- Bottom of an upright high vacuum valve's body, and the face that its disc shuts on. 40 a year.
- Heights z are from the crossing of the valve's two axes, up positive.
- Body: tube of 206 mm outside and 3 mm wall, with its lower edge at z −92.
- Below: an ISO-K 160 weld flange with a 159.1 mm socket, its seat at z −130; passage 150 mm.
- Clamp nuts at a radius of 98 mm rise to z −102 when taken off.
- Disc: 167 mm across, with an O-ring on a 157 mm circle; it lands at z −88.
- Closing force: 7,850 mm² × 0.5 MPa = 3.9 kN from an air cylinder on top of the body, which pulls the body up equally.
- A stick-on hose clip, 14 mm square, needs a flat underside at a radius of 91 mm.
- Helium-tight; vacuum inside, air outside.

Seat, floor and outlet neck are one turned piece of 304. No weld crosses the sealing face, and the face is cut in the same set-up as the bore, so it is square to it.

The cylinder pushes down on a 157 mm circle while the body pulls up at its wall, 23 mm further out. That is 3,900 / (π × 157) = 8 N per mm of circumference, or some 180 N mm per mm. In a 12 mm floor it makes about 8 MPa, so the seat stays flat under its seal.

A step 4 mm high and 199.8 mm across enters the body's 200 mm bore and centres it for welding. The body's edge stands on the shoulder outside.

The neck is 159 mm outside and 150 mm inside, to suit the flange's socket and passage. The floor's underside lies at z −100, 2 mm above the clamp nuts at their highest, and is flat for the hose clip.

The model, in build123d:

```python
"""Valve seat."""

from types import SimpleNamespace as Sizes
from build123d import *

ISO = Sizes(d=180, thick=12, recess=153, deep=4.5, tube=159, bore=150, leg=138, groove=(165, 175), groove_deep=2, seat=8, waist=(4.5, 7.5), oring=158)
VALVE_D = 206
VALVE_WALL = 3
VALVE_HALF = 100
SEAT_Z = -88


def outline(points, plane=Plane.XY):
    """A closed outline; a third number rounds that corner."""
    if sum(a[0] * b[1] - b[0] * a[1] for a, b in zip(points, points[1:] + points[:1])) < 0:
        points = points[::-1]
    with BuildSketch(plane) as sketch:
        Polygon(*[p[:2] for p in points], align=None)
        for u, v, radius in (p for p in points if len(p) > 2):
            fillet(sketch.vertices().sort_by_distance((u, v, 0))[0], radius)
    return sketch.sketch


def turned(profile):
    """The half section (r, z) of a round piece."""
    return outline(profile, Plane.XZ)


def steps(*rows):
    """A stepped outline (r, z) from rows of diameter, from, to."""
    return [point for d, z0, z1 in rows for point in ((d / 2, z0), (d / 2, z1))]


def round_piece(profile):
    with BuildPart() as piece:
        revolve(turned(profile), Axis.Z)
    return piece.part


def iso_end():
    """The end of a tube that takes an ISO-K 160 weld flange, whose face lies on z = 0."""
    return [(ISO.bore / 2, ISO.seat), (ISO.tube / 2, ISO.seat)]


def lifted(profile, z, way=1):
    return [(r, z + way * h) for r, h in profile]


plate_rows = steps((VALVE_D, -VALVE_HALF + 1, SEAT_Z - 4), (VALVE_D - 2 * VALVE_WALL - 0.2, SEAT_Z - 4, SEAT_Z))

result = round_piece([*lifted(iso_end(), -ISO.leg), (ISO.tube / 2, -VALVE_HALF), (VALVE_D / 2 - 1, -VALVE_HALF), *plate_rows, (ISO.bore / 2, SEAT_Z)])
```
